- Closes the back of a bench station, carries its socket, and holds a cable clamp out to the right.
- Datum: bench top at the middle of the station; x right, z up, in mm. This part lies on the frame's flat rear face.
- Frame: opening 109 wide, z 24 to 80; M4 threads at x ±53.5, z 25 and 79.
- Socket: M8 thread, at x −32, z 52.
- Cable clamp: 25.4 wide and 12 high, centred at x 103.3, z 120.3, behind this part; two M4 countersunk screws, 14.2 apart, enter from the front.
- A circuit board may stick out rearward at z 120, as far as x 83.
- Cable tug: 50 N, any way.
- 100 a year.

Cover, socket panel and clamp arm all lie in one plane, so one flat piece cut by laser does all three and saves a bracket with its screws. It is 6061, black anodised.

The tug decides the thickness. Pulled rearward, the arm bends where it leaves the cover, in a section 30 mm high. At 6 mm thick that is 50 N × 43 mm on 180 mm³, or 12 MPa, with some twist on top. Half the thickness would flex eight times as much. The countersinks are wide enough for the screw heads to end below the front face.

The arm slants up at 15° and turns into a post from x 90.6 to 116. It thus passes under a board that sticks out, and the post stays nearly 8 mm beside it. The post is as wide as the clamp. Inside corners are rounded by 4 to 8 mm. The socket's hole is 8.3 mm, the frame screws' 4.5 mm.

The part in CadQuery (millimetres):

```python
"""Rear plate, drawn lying flat: x is right, y is the height above the bench top (the brief's z),
and z points to the station's front, so the face at z = 6 lies on the frame."""

import math
import cadquery as cq

CLEAR = {2.5: 2.9, 3: 3.4, 4: 4.5}
BOX_Z = 18
WING_Z = 82
DECK_Z = 86
AXIS_Z = (BOX_Z + DECK_Z) / 2
BOX_W = 124
BOX_R = 7
COVER_HOLES = [(x, AXIS_Z + z) for z in (27, -27) for x in (-53.5, 53.5)]
DRAFT = 1.2
REAR_T, ARM_X, ARM_ANGLE = 6, 53, 15
ARM_ROOT_Z, ARM_ELBOW_Z = 58, 78  # the arm's lower edge
JACK_X = -32
JACK_HOLE = 8.3
CLAMP_X, CLAMP_Z, CLAMP_PITCH, CLAMP_SINK = 103.3, 120.3, 14.2, 9.4
CLAMP_W, CLAMP_H, CLAMP_R = 25.4, 12, 1


def box_half(z):
    return BOX_W / 2 - (WING_Z - z) * math.tan(math.radians(DRAFT))


MAST_IN, MAST_OUT, MAST_TOP = CLAMP_X - CLAMP_W / 2, CLAMP_X + CLAMP_W / 2, CLAMP_Z + CLAMP_H / 2
MAST_FOOT = DECK_Z + (MAST_IN - ARM_X) * math.tan(math.radians(ARM_ANGLE))
REAR_HALF = box_half(BOX_Z)
REAR_OUTLINE = [(-REAR_HALF, BOX_Z, BOX_R), (REAR_HALF, BOX_Z, BOX_R), (REAR_HALF, ARM_ROOT_Z, 8), (MAST_OUT, ARM_ELBOW_Z, 8),
                (MAST_OUT, MAST_TOP, CLAMP_R), (MAST_IN, MAST_TOP, CLAMP_R), (MAST_IN, MAST_FOOT, 4),
                (ARM_X, DECK_Z, 8), (-REAR_HALF, DECK_Z, BOX_R)]

plate = cq.Workplane("XY").polyline([c[:2] for c in REAR_OUTLINE]).close().extrude(REAR_T)
for x, y, r in REAR_OUTLINE:
    plate = plate.edges(cq.selectors.NearestToPointSelector((x, y, REAR_T / 2))).fillet(r)

plate = (
    plate.faces(">Z").workplane(origin=(0, 0, 0))
    .pushPoints(COVER_HOLES).hole(CLEAR[4])
    .faces(">Z").workplane(origin=(JACK_X, AXIS_Z, 0))
    .hole(JACK_HOLE)
    .faces(">Z").workplane(origin=(CLAMP_X, CLAMP_Z, 0))
    .rarray(CLAMP_PITCH, 1, 2, 1).cskHole(CLEAR[4], CLAMP_SINK, 90)
)

result = plate
```
